This wall closes the front of a field robot's battery bay and carries its safety devices. Both batteries leave through the opening behind it, so it must come off with hand tools.

Datum: x from the vehicle's centreline, z from the ground.
- The hull's end is flat: a floor edge at z 140 to 145, and a flange each side out to x ±232. The flanges have M8 threads at x ±220, z 230, 340 and 450.
- The deck's underside is at z 477.
- A towing eye, 9.5 thick and 56 high, stands forward from each flange at x ±220, z 285, with a weld round its root.
- Contact bumper, 600 wide: M6 threads at x -180, 0 and 180, z 172. In a collision it may push back with the drive's peak of 5.9 kN.
- Safety scanner, 0.85 kg: M5 threads at x ±35, z 262 and 298.
- Mud, rain and hosing. The battery bay must stay dry.
- 12 a year.

The wall has to lift away past two fixed towing eyes, so it is a flat plate with a notch in each side. I laser-cut it from 4.76 mm S235 and powder-coat it against mud and washing.

It is 464 wide, the full width of the flanges, and runs from z 140 to 476, which leaves 1 mm under the deck. Its lower edge laps the hull's floor edge. The bumper is screwed on just above that edge, so a collision between the flanges presses the plate onto that edge and the flanges, and the bolts aren't pulled. The bumper's ends stand 68 mm outside the flanges, and a hit there levers on the far bolts, 452 mm from the flange's edge: 5.9 x 68 / 452 = 0.9 kN, which is little for M8.

Each notch runs from z 250 to 320 and reaches in to x 208. That is 7 mm clear of the eye above, below and inside, enough for its weld. The notch corners have a 5 mm radius.

All holes are plain clearance holes: six of 9 mm for the wall, three of 6.6 for the bumper and four of 5.5 for the scanner. The cut edges are broken by 0.3 mm, because mechanics handle this plate.

The plate alone doesn't keep the bay dry: the 1 mm under the deck is an open slit, 400 wide between the hull's sides, and hosing drives water through it. So I stick a strip of closed-cell EPDM foam, 15 high, 10 thick and 404 long, along the top of its back. It stands 3 mm above the plate, so the deck squeezes it by 2, and its ends press on the hull's sides.

The joint with the hull's end isn't tight either: nothing lies between the faces, and the lowest bolts are 85 mm above the floor edge. So at fitting, a bead of non-setting butyl sealant is laid from the deck down one side of the hull's end, along the floor edge and up the other side to the deck, inside the bolts and notches. It squeezes flat, so the plate still seats on steel, and the wall still comes off; each refitting needs a new bead. The seven screw holes of the bumper and the scanner open into the bay too, so each gets a ring of the same sealant on the plate's front before the device is screwed on.

The model, in build123d:

```python
"""Front wall."""

import math
from build123d import *

RIGHT, FORE, UP = Vector(1, 0, 0), Vector(0, 1, 0), Vector(0, 0, 1)
DOWN = -UP
SIDES = (1, -1)
CORNERS = [(side, end) for side in SIDES for end in SIDES]
CUT = Mode.SUBTRACT


def spot(point, way=UP, across=None):
    """A place whose z points along way, and whose x points across."""
    return Plane(origin=point, x_dir=across, z_dir=way).location


def within(frames, places):
    return [frame * place for frame in frames for place in places]


def grid(x, y, z=0):
    return [Pos(i * x, j * y, z) for i, j in CORNERS]


def edges_of(corners):
    return list(zip(corners, [*corners[1:], corners[0]]))


def normal_of(corners):
    return sum((a.cross(b) for a, b in edges_of(corners)), Vector()).normalized()


T_FRAME = 3.04
T_PLATE = 4.76
T_FOOT = 9.53
EDGE_BREAK = 0.3  # on cut edges, a third of the thickness at most. Small sheet pieces are tumbled, large or limp ones deburred by hand; drawn where a hand meets these
CLEAR = {3: 3.4, 4: 4.5, 5: 5.5, 6: 6.6, 8: 9, 10: 11, 12: 13.5}
HULL_Z = 140
DECK_Z = 480
UNDER_DECK = DECK_Z - T_FRAME
HULL_FRONT = 640
WALL_X = 232
WALL_FACE, WALL_BOLT_X = HULL_FRONT + T_PLATE, 220
WALL_BOLTS = [spot((side * WALL_BOLT_X, WALL_FACE, z), FORE, UP) for side in SIDES for z in (230, 340, 450)]
BUMPER_AT = spot((0, WALL_FACE, 172), FORE, RIGHT)
BUMPER_SCREWS = [spot((x, 0, -T_PLATE), DOWN) for x in (-180, 0, 180)]
FIELD_AT = spot((0, WALL_FACE, 280), FORE, RIGHT)
FIELD_SCREWS = within(grid(35, 18, -T_PLATE), [Rot(180, 0, 0)])
TOW_HALF = 28
TOW_Z = 285
TOW_GAP = 7  # the front eyes stand on the hull's flanges, and the wall's notches clear their welds


def rounded_path(points, closed):
    """Lines through (x, y) points, with an arc at each corner that has a radius as its third number."""
    flat, stops = [Vector(p[0], p[1]) for p in points], []
    for k, (point, corner) in enumerate(zip(points, flat)):
        if len(point) < 3:
            stops.append([corner])
            continue
        a, b = (flat[k - 1] - corner).normalized(), (flat[(k + 1) % len(flat)] - corner).normalized()
        half, radius = math.radians(a.get_angle(b)) / 2, point[2]
        reach = radius / math.tan(half)
        stops.append([corner + a * reach, corner + (a + b).normalized() * (radius / math.sin(half) - radius), corner + b * reach])
    lines = [Edge.make_line(a[-1], b[0]) for a, b in edges_of(stops)[:None if closed else -1] if (a[-1] - b[0]).length > 1e-6]
    return lines + [Edge.make_three_point_arc(*stop) for stop in stops if len(stop) == 3]


def outline(points, plane=Plane.XY):
    """A closed sketch that faces the way its plane does."""
    anticlockwise = normal_of([Vector(p[0], p[1]) for p in points]).Z > 0
    face = Face(Wire(rounded_path(points if anticlockwise else points[::-1], True)))
    return plane.location * (face if face.normal_at().Z > 0 else -face)


def symmetric(half):
    """The right half of an outline, followed by its left half."""
    return [*half, *[(-p[0], *p[1:]) for p in map(tuple, half[::-1]) if p[0]]]


def break_rim(sheet, t, size):
    """Chamfers the cut edges on both faces, all round the outline and the windows of a flat, rolled or simply bent sheet of thickness t. Round holes stay as cut."""
    normals = {}
    for face in sheet.faces():
        for edge in face.edges().filter_by(lambda edge: not edge.is_closed and not math.isclose(edge.length, t, rel_tol=0.02)):
            normals.setdefault(edge, []).append(face.normal_at(edge @ 0.5))
    if size:
        chamfer([edge for edge, ways in normals.items() if ways[0].dot(ways[-1]) < 0.9], min(size, t / 3))


def holes(places, d, reach=15):
    """Holes along each place's z, reaching so far to both sides of it."""
    with Locations(*places):
        Cylinder(d / 2, 2 * reach, mode=CUT)


edge_break = EDGE_BREAK

root, low, high = WALL_BOLT_X - T_FOOT / 2 - TOW_GAP, TOW_Z - TOW_HALF - TOW_GAP, TOW_Z + TOW_HALF + TOW_GAP
edge = [(WALL_X, HULL_Z), (WALL_X, low), (root, low), (root, high), (WALL_X, high), (WALL_X, UNDER_DECK - 1)]
with BuildPart() as wall:  # comes off to let the batteries slide out; a foam strip and sealant, not drawn, keep their bay dry
    extrude(outline(symmetric([(x, z, 5) for x, z in edge]), Plane.XZ.offset(-HULL_FRONT)), -T_PLATE)
    holes(WALL_BOLTS, CLEAR[8])
    holes(within([BUMPER_AT], BUMPER_SCREWS), CLEAR[6])
    holes(within([FIELD_AT], FIELD_SCREWS), CLEAR[5])
    break_rim(wall, T_PLATE, edge_break)

result = wall.part
```
